This is the upper housing of a round robot vacuum cleaner. Millimetres from floor and body axis, y forward.
- Room: 250 across, z 65.
- Base: R110 to z 22; side recesses at y 20, 12.5 wide, in to R104.5.
- Seven 2.3 tapping screws from below, reaching 6.2 past z 45: (±37, 88.5), (-83.5, 49.5), (96, 7.5), (-94.5, -18.5), (±52, -75).
- Dust bin rim, z 56.3: (60, 21), (-35, 21), (-35, -9), (-60, -30), (±60, -70).
- Lid, z 56.5 to 60: 158 wide, front y 22, rear R93; rear finger tab; front tabs 10 wide, x ±33; catches 9 wide, 26° either side of rear, gripping at R93.25, z 49.2.
- Button surround: 32.5 x 20.5, y 56.
- Plug: head 9, neck 5.8, at (-47, 8).
- Charging socket: 10.2 across, left side, z 27.5.
- Brush pulleys: (±62, 62), top z 43.7, pushed up with 10 N.
- 200,000 a year.

The shell has to drop over everything else and take screws only from below, so all its fixings hang from its top. At this volume it is one ABS moulding with 1.8 mm walls.

The skirt starts at R112.5, leaves 0.6 mm to the base and leans in by 1° so that it draws. The lid's seat is sunk 3.5 mm, which brings the lid level with the deck. Seven 4.8 mm bosses reach down to z 45.

Two more posts end 0.4 mm above the brush pulleys. They leave the pulleys free, but take the push when a brush is clicked on.

The socket's opening runs down to the skirt's edge, so the shell lifts off without disturbing the socket. The mould halves meet in the openings for the lid's tabs and catches, so no slides are needed. The plug gets a blind cup, with a pointed recess beside its head for a fingernail. A groove runs inside the rim, and two notches run down the skirt.

The part in CadQuery (millimetres):

```python
"""Top shell."""

import math
import cadquery as cq

WALL = 1.8  # shell, base and lid
DRAFT = 1.0
FINE_DRAFT = 0.5  # posts, ribs and bores
PILOT_DRAFT = 0.6  # core pins of the screws' holes
STEP_DRAFT = 3.0  # shallow steps in grained faces
SHUT_OFF = 4.0  # where the mould's halves slide shut on each other
PILOT_D = 1.8
BOSS_D = 4.8
BODY_R, TOP_Z, SKIRT_Z = 112.5, 60, 18
RIM_R, DECK_R, SUNK_Z = 102.5, 99.3, 56.5  # the groove lies between rim and deck; its floor is level with the lid's seat
UNDER_DECK_Z, UNDER_SUNK_Z = TOP_Z - WALL, SUNK_Z - WALL
NOTCH_Y, NOTCH_W, NOTCH_R = 20, 8.6, 106.5
FINGER_W = 26
PLUG_AT, PLUG_D, PLUG_NECK_D, PLUG_SINK = (-47, 8), 9, 5.6, 0.6
PLUG_CUP_Z = SUNK_Z - 4.4  # this version has no water tank, so the filler under the plug is a closed cup
PORT_Z = 27.5
PORT_W = 11
LID_W, LID_FRONT, LID_R, LID_GAP = 158, 22, 93, 0.9
LID_FRONT_CORNER, LID_REAR_CORNER = 13, 17
LID_TAB_X, LID_TAB_W = 33, 10
CATCH_ANGLE = 26
CATCH_W = 9
CATCH_SEAT_R, CATCH_Z = LID_R + 0.25, 49.2  # the edge of the shell's rib that a catch springs under
BUTTON_Y = 56
RING_L = 33
RING_W = 21
RING_CORNER = 10
POST_Z = 45  # where the base's posts meet the bosses of shell and bin
SHELL_POSTS = [(37, 88.5), (-37, 88.5), (-83.5, 49.5), (96, 7.5), (-94.5, -18.5)]
REAR_POSTS = [(52, -75), (-52, -75)]
WELL_X, WELL_FRONT, WELL_REAR = 60, 21, -70
WELL_STEP_X, WELL_STEP_Y = -35, (-9, -30)
WELL_CORNERS = [(WELL_X, WELL_FRONT, 10), (WELL_STEP_X, WELL_FRONT, 6), (WELL_STEP_X, WELL_STEP_Y[0], 5),
                (-WELL_X, WELL_STEP_Y[1], 7), (-WELL_X, WELL_REAR, 10), (WELL_X, WELL_REAR, 10)]
BRUSH_X = 62
BRUSH_Y = 62
BRUSHES = [(BRUSH_X, BRUSH_Y), (-BRUSH_X, BRUSH_Y)]
SPINDLE_FLOAT = 0.4
BELT_Z = 42
PULLEY_HALF = 1.7
PULLEY_TOP_Z = BELT_Z + PULLEY_HALF


def drafted(outline, start, end, draft=DRAFT):
    """Extrudes an outline from one height to another; it narrows toward the end by the draft."""
    return cq.Workplane(origin=(0, 0, start)).placeSketch(outline).extrude(end - start, taper=draft)


def posts(spots, d, wide, narrow, draft=FINE_DRAFT):
    """Round posts or holes: d across at the height `narrow`, and wider by the draft at the height `wide`."""
    length = abs(narrow - wide)
    cone = cq.Solid.makeCone(d / 2 + lean(length, draft), d / 2, length,
                             cq.Vector(0, 0, wide), cq.Vector(0, 0, narrow - wide))
    return cq.Workplane().pushPoints(spots).eachpoint(lambda spot: cone.moved(spot))


def lead_ins(spots, d, z, way, size=0.3):
    """Chamfers for the mouths of holes that run up (way 1) or down (way -1) from the height z."""
    return posts(spots, d - 0.2, z, z + way * (size + 0.1), 45)


def patch(at, length, width):
    """A rectangle about a point."""
    return cq.Sketch().push([at]).rect(length, width)


def grown(corners, by):
    """The (x, y, radius) corners of a counter-clockwise polygon, grown or shrunk evenly."""
    points, moved = [cq.Vector(*c[:2]) for c in corners], []
    for k, point in enumerate(points):
        before = (point - points[k - 1]).normalized()
        after = (points[(k + 1) % len(points)] - point).normalized()
        spot = point + (before + after).cross(cq.Vector(0, 0, 1)) * (by / (1 + before.dot(after)))
        moved.append((spot.x, spot.y, corners[k][2] + math.copysign(1, before.cross(after).z) * by))
    return moved


def rounded_polygon(corners):
    """A polygon of (x, y) or (x, y, radius) corners."""
    points = [c[:2] for c in corners]
    outline = cq.Sketch().polygon(points + points[:1])
    for x, y, *radius in corners:
        if radius and radius[0] > 0:
            outline = outline.vertices(cq.selectors.NearestToPointSelector((x, y, 0))).fillet(radius[0]).reset()
    return outline


def lean(height, draft=DRAFT):
    return height * math.tan(math.radians(draft))


def polar(radius, angle):
    return radius * math.cos(math.radians(angle)), radius * math.sin(math.radians(angle))


def lid_outline(grow=0.0):
    radius, side, front = LID_R + grow, LID_W / 2 + grow, LID_FRONT + grow
    rear = -math.sqrt(radius**2 - side**2)
    wire = (
        cq.Workplane()
        .moveTo(-side, rear)
        .threePointArc((0, -radius), (side, rear))
        .lineTo(side, front)
        .lineTo(-side, front)
        .close()
        .val()
    )
    return (
        cq.Sketch()
        .face(wire)
        .vertices("<Y").fillet(LID_REAR_CORNER + grow).reset()
        .vertices(">Y").fillet(LID_FRONT_CORNER + grow).reset()
    )


def well_outline(grow=0.0):
    return rounded_polygon(grown(WELL_CORNERS, grow))


def ring_outline(grow=0.0):
    return cq.Sketch().rect(RING_L + 2 * grow, RING_W + 2 * grow).vertices().fillet(RING_CORNER + grow).reset()


def notch(start, end, grow=0.0, inner=NOTCH_R):
    """A slot across the body that spares the round core inside the radius `inner`."""
    slot = drafted(patch((0, NOTCH_Y), 2 * BODY_R + 12, NOTCH_W + 2 * grow), start, end, FINE_DRAFT)
    return slot.cut(posts([(0, 0)], 2 * (inner - grow), end, start))


def catch_places():
    """The angles of the lid's two rear catches."""
    return [-90 + side * CATCH_ANGLE for side in (-1, 1)]


def shell_skin(inset=0.0):
    """The top shell's outer body, or the body that lies `inset` under that skin."""
    top, sunk, foot = TOP_Z - inset, SUNK_Z - inset, SKIRT_Z - inset
    slope, small = lean(top - sunk, STEP_DRAFT), 0 if inset else 1
    section = rounded_polygon([
        (0, foot), (BODY_R - inset, foot), (BODY_R - inset - lean(top - foot), top, 1),
        (RIM_R + inset + slope, top, 0.7 * small), (RIM_R + inset, sunk),
        (DECK_R - inset, sunk), (DECK_R - inset - slope, top, 2 * small), (0, top),
    ])
    finger = patch((0, -(LID_R + RIM_R) / 2 + 2), FINGER_W + 2 * inset, RIM_R - LID_R)
    return (
        cq.Workplane("XZ")
        .placeSketch(section)
        .revolve(360, (0, 0, 0), (0, 1, 0))
        .cut(notch(TOP_Z + 0.5, foot - 1, inset))  # down the skirt
        .cut(notch(TOP_Z + 0.5, sunk, inset, RIM_R - 1.5))  # across the rim
        .cut(drafted(lid_outline(LID_GAP + inset + 0.1), TOP_Z + 0.5, sunk, STEP_DRAFT))
        .cut(drafted(finger, TOP_Z + 0.5, sunk, STEP_DRAFT))
    )


def shell_windows():
    """Openings that are cored from below: for the lid's front tabs, and for the charging socket."""
    windows = (
        cq.Workplane("YZ", origin=(-BODY_R + 4, 0, 0))
        .moveTo(-PORT_W / 2, PORT_Z)
        .lineTo(-PORT_W / 2 - 0.6, SKIRT_Z - 1)
        .lineTo(PORT_W / 2 + 0.6, SKIRT_Z - 1)
        .lineTo(PORT_W / 2, PORT_Z)
        .threePointArc((0, PORT_Z + PORT_W / 2 - 0.2), (-PORT_W / 2, PORT_Z))
        .close()
        .extrude(-6)
    )
    for side in (-1, 1):
        tab = patch((side * LID_TAB_X, LID_FRONT + 1.5), LID_TAB_W + 1.2, 5)
        windows = windows.union(drafted(tab, UNDER_SUNK_Z - 1, UNDER_DECK_Z, STEP_DRAFT))
    return windows


def catch_slot():
    """The slot of a lid's catch, down to the edge of its rib; +x points outward."""
    top = SUNK_Z + 0.1
    rib_face = drafted(patch((CATCH_SEAT_R + lean(top - CATCH_Z, 2) - 4, 0), 8, 2 * CATCH_W), top, CATCH_Z, 2)
    return rib_face.intersect(drafted(patch((CATCH_SEAT_R, 0), 5.6, CATCH_W + 1.6), top, CATCH_Z, SHUT_OFF))


shell = (
    shell_skin()
    .cut(shell_skin(WALL))
    .cut(drafted(well_outline(0.9), SUNK_Z + 1, UNDER_SUNK_Z - 1))
    .cut(drafted(ring_outline(), TOP_Z + 1, UNDER_DECK_Z - 1, 0).translate((0, BUTTON_Y, 0)))
    .cut(drafted(ring_outline(0.7), UNDER_DECK_Z, UNDER_DECK_Z + 0.8, 45).translate((0, BUTTON_Y, 0)))  # lead-in for the light ring
    .cut(shell_windows())
)
catch_rib = drafted(patch((CATCH_SEAT_R + 0.75, 0), 2.1, CATCH_W), UNDER_SUNK_Z + 0.2, CATCH_Z)
for angle in catch_places():
    shell = shell.union(catch_rib.rotate((0, 0, 0), (0, 0, 1), angle))
    shell = shell.cut(catch_slot().rotate((0, 0, 0), (0, 0, 1), angle))

# drop-shaped seat of the plug
plug_seat = (
    cq.Workplane(origin=(*PLUG_AT, SUNK_Z))
    .circle(PLUG_D / 2 + 0.7)
    .extrude(-PLUG_SINK)
    .polyline([polar(PLUG_D / 2 + 0.6, 31), (0, 10), polar(PLUG_D / 2 + 0.6, 149)])
    .close()
    .extrude(-PLUG_SINK)
)
shell = (
    shell.cut(plug_seat)
    .union(posts([PLUG_AT], PLUG_NECK_D + 2.4, UNDER_SUNK_Z + 0.2, PLUG_CUP_Z - 1.2, DRAFT))
    .cut(posts([PLUG_AT], PLUG_NECK_D - 0.06, SUNK_Z, PLUG_CUP_Z))
)

# posts over the brushes' pulleys take the push when a brush is clicked on
shell = (
    shell.union(posts(BRUSHES, BOSS_D, UNDER_DECK_Z + 0.2, PULLEY_TOP_Z + SPINDLE_FLOAT))
    .cut(posts(BRUSHES, 2.6, PULLEY_TOP_Z + SPINDLE_FLOAT, UNDER_DECK_Z))
)

# screw bosses, with drafted pilot holes for the tapping screws
for spots, root in ((SHELL_POSTS, UNDER_DECK_Z), (REAR_POSTS, UNDER_SUNK_Z)):
    pilot_end_d = PILOT_D + 0.08 - 2 * lean(root - POST_Z, PILOT_DRAFT)
    shell = (
        shell.union(posts(spots, BOSS_D, root + 0.2, POST_Z))
        .cut(posts(spots, pilot_end_d, POST_Z, root, PILOT_DRAFT))
        .cut(lead_ins(spots, PILOT_D + 0.08, POST_Z, 1))
    )

result = shell
```
